- Splits and cools the arc drawn when a fuse blade leaves its upper jaw at up to 630 A, 690 V AC. Six sit in a stack at each of three poles: 360,000 a year.
- Datum: X from the blade's middle, Y up from the switch's lower edge.
- The blade is 6 mm thick, comes from below and swings through the stack at right angles to the plates. Its tip reaches Y 214.
- Plastic chute: slots 1.3 mm high at 2.5 mm pitch, 26.3 mm wide, open at the top for loading. The plate stands on a comb at Y 183.5, which has pockets 2.5 mm deep at X ±6.7 to ±10.3. A cover closes the chute at Y 241.4.
- At one pole a 5 mm hex key must pass through the whole stack at X 0, Y 225.5.

An arc is drawn toward magnetic steel, so the plate is DC01 sheet, zinc-plated against rust. At 360,000 a year it is blanked and pierced in a die.

It is 1 mm thick, which slides freely in a 1.3 mm slot and leaves 1.5 mm of air between plates. The notch is 8.5 mm wide and gives the blade 1.25 mm a side. It keeps that width to Y 216, just beyond the blade's tip, then narrows to 2 mm at Y 219.5. The arc is pulled into this closed end, where steel surrounds it on three sides.

Two tips, 3 mm wide and 2 mm long, drop into the comb's pockets and keep the plate's two lower limbs in place. The 7 mm hole passes the hex key, which is 5.8 mm over its corners. Only one pole needs the hole, but with it in every plate a single die serves all three.

The model, in CadQuery:

```python
"""Arc plate."""

import cadquery as cq

WALL = 2.5
MID = 138
BARS = [146 + 60 * k for k in (1, 0, -1)]  # 60 mm busbar system, bars 12 to 30 wide and 5 or 10 thick
CLAMP_Y = 19.5
KEY_HOLE = 7
SKIRTS = (38, 43)
PLATE_T = 1
PLATE_W = 26
PLATE_END = 241
PLATE_TIP = (7, 10)
ARC_SLOT, SLOT_END = 8.5, 219.5
PLATE_FOOT = MID + SKIRTS[1] + WALL
PLATE_HALF = [(1, SLOT_END), (ARC_SLOT / 2, SLOT_END - 3.5), (ARC_SLOT / 2, PLATE_FOOT), (PLATE_TIP[0], PLATE_FOOT), (PLATE_TIP[0], PLATE_FOOT - 2),
              (PLATE_TIP[1], PLATE_FOOT - 2), (PLATE_TIP[1], PLATE_FOOT), (PLATE_W / 2, PLATE_FOOT), (PLATE_W / 2, PLATE_END)]
PLATE_OUTLINE = PLATE_HALF + [(-x, y) for x, y in PLATE_HALF[::-1]]

plate = (
    cq.Workplane("XY")
    .polyline(PLATE_OUTLINE)
    .close()
    .moveTo(0, BARS[0] + CLAMP_Y)
    .circle(KEY_HOLE / 2)
    .extrude(PLATE_T)
)

result = plate
```
